On our panel lifter, two cross arms slide along a beam so that the cups suit the panel. Design the sleeve that carries one arm on the beam.

The beam is a 45 mm square tube. At the outermost setting it ends 95 mm beyond the sleeve's centre, and a stop needs part of that length. The arm, also 45 mm square, crosses directly under the sleeve at its centre and will be welded to it. Its cups sit up to 522.5 mm from the beam; they shouldn't swing more than 5 mm through play. From above, a hand lever presses a loose steel shoe, 35 mm across and 5 mm thick, onto the beam's top; the lever's threaded pad is welded on over it, and a recess in the pad's underside, 36 mm across and 3.5 mm deep, makes room for the shoe. The sleeve carries 660 N. Even with the lever loose, the panel must stay up. Paint and dirt will be on the beam. Quantity: 300 a year.

Stock tube does this job: 50 mm square with a 2 mm wall is 46 mm inside, so it slides on the 45 mm beam with 1 mm of play for paint and dirt. It must have no inner seam, or that play is lost. S355 welds well to the arm and the pad.

The length follows from the play. At 160 mm, 1 mm lets the cups swing 522.5 / 160 = 3.3 mm; at 100 mm it would be 5.2 mm. Half the length is 80 mm, which leaves 15 mm of beam for the stop.

A 36 mm window in the top wall lets the 35 mm shoe reach the beam. The lever then draws the sleeve's lower wall up against the beam. If the lever is loose, the sleeve drops 1 mm, lands on the beam with its top wall and still carries the arm. The tube is sawn, and only the window is milled.

CAD program (OpenSCAD, mm):

```openscad
// Beam sleeve.

$fn = 96;
eps = 0.01;

tube_size = 50;
tube_wall = 2;
tube_radius = 4;
sleeve_l = 160;
shoe_seat = 36;

module rounded_square(size, radius) {
    offset(r = radius)
        square(size - 2 * radius, center = true);
}

// A hollow section along x.
module square_tube(size, wall, radius, start, end) {
    translate([start, 0, 0])
        rotate([90, 0, 90])
            linear_extrude(height = end - start)
                difference() {
                    rounded_square(size, radius);
                    rounded_square(size - 2 * wall, radius - wall);
                }
}

difference() {
    square_tube(tube_size, tube_wall, tube_radius, -sleeve_l / 2, sleeve_l / 2);
    cylinder(d = shoe_seat, h = tube_size);
}
```
